This is the rear half of the cover on a robot's left upper arm; a front half meets it on the plane y 0. Measure x outward from the robot's centre plane, y to the back and z up from the shoulder axis.

The shoulder shaft, 23 across, comes out along the axis as far as x 152, where the arm's wider metal begins. The cover's root turns in a dish in the chest with its floor at x 147 and a radius of 42 there, 51 at x 172. Inside, a steel plate with its inner face at x 201 offers M3 threads at (y 7, z -74) and (y 7, z -104), reached from the body's side. One screw at (x 183, z 16) pulls the halves together from behind.

Below, the forearm's domed top turns about a crosswise axis at z -172. The dome has radius 46 and spans x 179 to 269, widest at x 234. No finger may get in. The metal inside carries the arm's load; the cover sees only a child's grip. White gloss, 20 a year.

The cover carries only a child's grip, so I keep it light: a 2.5 mm wall of sintered PA12, filled and painted. A mould for twenty pieces would never pay, and sintering also allows the closed root and the deep screw wells.

The half goes on from behind after the arm's metal and leads are in place. At the root an end wall at x 149 closes the sleeve, 2 mm off the dish's floor, with a 23.4 mm hole round the 23 mm shaft. Two pads reach in to the steel plate and take the M3 screws in wells on the body's side, where they don't show. The clamp screw sits in a third well at the back.

From the root the sleeve curves outward and down onto the forearm. Its lower end is hollowed as a body of revolution about the elbow axis, 2.5 mm larger than the dome. The gap therefore stays the same as the forearm turns, and is too small for a finger.

CAD program (CadQuery, mm):

```python
"""Upper arm rear left. Here z is measured up from the floor, and the shoulder axis lies at z 652."""

import math

import cadquery as cq

THIN_WALL = 2.5
SHOULDER_Z, SHOULDER_X, ELBOW_Z, POD_X, POD_R = 652, 149, 480, 234, 46
POD_INNER, POD_OUTER = 179, 269
ARM_ROWS = [(143, 691, 143, 613, 39), (171, 690, 160, 612, 37), (201, 663, 174, 603, 34), (224, 621, 183, 586, 31), (238, 575, 188, 560, 29),
            (244, 530, 190, 525, 28), (245, 492, 191, 492, 28)]
PLATE = 4
CLEAR = {3: 3.4, 4: 4.5, 5: 5.5}  # ISO 273 medium
LINK_X = 205
POD_GAP = 2.5
SLEEVE_HOLES = [(7, 578), (7, 548), (-7, 578), (-7, 548)]
SLEEVE_CLAMP = (183, 668)


def faired(rows, count):
    """count rows along a natural cubic spline through the given ones."""
    steps = [math.dist(a, b) ** 0.5 for a, b in zip(rows, rows[1:])]
    knots = [sum(steps[:k]) for k in range(len(rows))]
    bows = [[0] * len(rows[0]) for _ in rows]
    for _ in range(40):
        for k, (g, h) in enumerate(zip(steps, steps[1:]), 1):
            bows[k] = [(6 * ((c - b) / h - (b - a) / g) - g * p - h * q) / (2 * (g + h))
                       for a, b, c, p, q in zip(rows[k - 1], rows[k], rows[k + 1], bows[k - 1], bows[k + 1])]
    out = []
    for i in range(count):
        s = knots[-1] * i / (count - 1)
        k = min(sum(knot <= s for knot in knots), len(steps)) - 1
        t = (s - knots[k]) / steps[k]
        out.append([a + t * (b - a) - steps[k] ** 2 / 6 * t * (1 - t) * ((2 - t) * p + (1 + t) * q)
                    for a, b, p, q in zip(rows[k], rows[k + 1], bows[k], bows[k + 1])])
    return out


def sections():
    """The rings of points that the arm is lofted through."""
    turns = [(k + 1.5) * math.pi / 8 for k in range(16)]
    return [[cq.Vector((xo + xi) / 2 + (xo - xi) * math.sin(t) / 2, deep * math.cos(t), (zo + zi) / 2 + (zo - zi) * math.sin(t) / 2) for t in turns]
            for xo, zo, xi, zi, deep in faired(ARM_ROWS, 14)]


def body(inset=0.0):
    """A smooth solid through the arm's sections, set in all round by inset (out, if negative)."""
    rings, wires = sections(), []
    count = len(rings[0])
    half = count // 2

    def inward(k, i):
        along = rings[min(k + 1, len(rings) - 1)][i] - rings[max(k - 1, 0)][i]
        return along.cross(rings[k][(i + 1) % count] - rings[k][i - 1]).normalized()

    middle = rings[len(rings) // 2]
    way = math.copysign(1, inward(len(rings) // 2, 0).dot(middle[half] - middle[0]))
    for k, ring in enumerate(rings):
        points = [p + inward(k, i) * (inset * way) for i, p in enumerate(ring)]
        if k in (0, len(rings) - 1):
            square = (ring[count // 3] - ring[0]).cross(ring[2 * count // 3] - ring[0]).normalized()
            level = sum(p.dot(square) for p in points) / count
            points = [p + square * (level - p.dot(square)) for p in points]
        start, end = [((points[i + 1] - points[i - 1]) * 8 - (points[i + 2] - points[i - 2])) * (1 / 12) for i in (0, half)]
        steps = [float(i) for i in range(half + 1)]
        wires.append(cq.Wire.assembleEdges([
            cq.Edge.makeSpline(points[:half + 1], tangents=[start, end], parameters=steps, scale=False),
            cq.Edge.makeSpline(points[half:] + points[:1], tangents=[end, start], parameters=steps, scale=False),
        ]))
    return cq.Workplane(obj=cq.Solid.makeLoft(wires))


FAR = 1200


def inboard(x):
    """Everything between the middle of the body and a width."""
    return cq.Workplane("XY").box(x, 2 * FAR, 2 * FAR, centered=(False, True, True))


def well(plane, points, d=3, floor=3, far=200):
    """A screw's clearance hole through a floor on the plane, and the shaft that its head and the driver go down."""
    on = cq.Workplane(plane)
    hole = on.workplane(offset=-1).pushPoints(points).circle(CLEAR[d] / 2).extrude(floor + 2)
    shaft = on.workplane(offset=floor).pushPoints(points).circle((2 * d + 0.6) / 2).extrude(far - floor)
    return hole.union(shaft)


def pod_room(grow=POD_GAP):
    """The room that the forearm's top turns in."""
    half = []
    for a in range(0, 181, 15):
        c, s = math.cos(math.radians(a)), math.sin(math.radians(a))
        half.append((POD_X + c * ((POD_OUTER - POD_X if c > 0 else POD_X - POD_INNER) + grow), -s * (POD_R + grow)))
    return (
        cq.Workplane("XZ", origin=(0, 0, ELBOW_Z))
        .spline(half, tangents=[(0, -1), (0, 1)])
        .close()
        .revolve(360, (0, 0, 0), (1, 0, 0))
    )


def sleeve():
    """The left upper arm's cover, before it is parted."""
    seat_x = LINK_X - PLATE
    seat = cq.Plane(origin=(seat_x, 0, 0), xDir=(0, -1, 0), normal=(-1, 0, 0))
    pads = (
        cq.Workplane("YZ", origin=(seat_x, 0, 0))
        .pushPoints([(0, z) for y, z in SLEEVE_HOLES if y > 0])
        .rect(25, 11)
        .extrude(-40)
        .edges("|X")
        .fillet(5)
    )
    post = cq.Workplane("XZ").pushPoints([SLEEVE_CLAMP]).circle(11 / 2).extrude(50, both=True)
    room = body(THIN_WALL).cut(inboard(SHOULDER_X + THIN_WALL)).cut(pads).cut(post)
    shoulder_hole = cq.Workplane("YZ", origin=(140, 0, SHOULDER_Z)).circle(23.4 / 2).extrude(15)
    return (
        body()
        .cut(inboard(SHOULDER_X))
        .cut(room)
        .cut(shoulder_hole)
        .cut(well(seat, SLEEVE_HOLES, far=30))
    )


def make_upper_arm_rear_left():
    back = cq.Plane(origin=(0, 0, 0), xDir=(-1, 0, 0), normal=(0, 1, 0))
    clamp_x, clamp_z = SLEEVE_CLAMP
    part = (
        sleeve()
        .intersect(cq.Workplane("XY").box(FAR, FAR, FAR, centered=False))
        .cut(pod_room())
        .cut(well(back, [(-clamp_x, clamp_z)]))
    )
    # The piece without its offcuts
    return cq.Workplane(obj=max(part.solids().vals(), key=lambda s: s.Volume()))


result = make_upper_arm_rear_left()
```
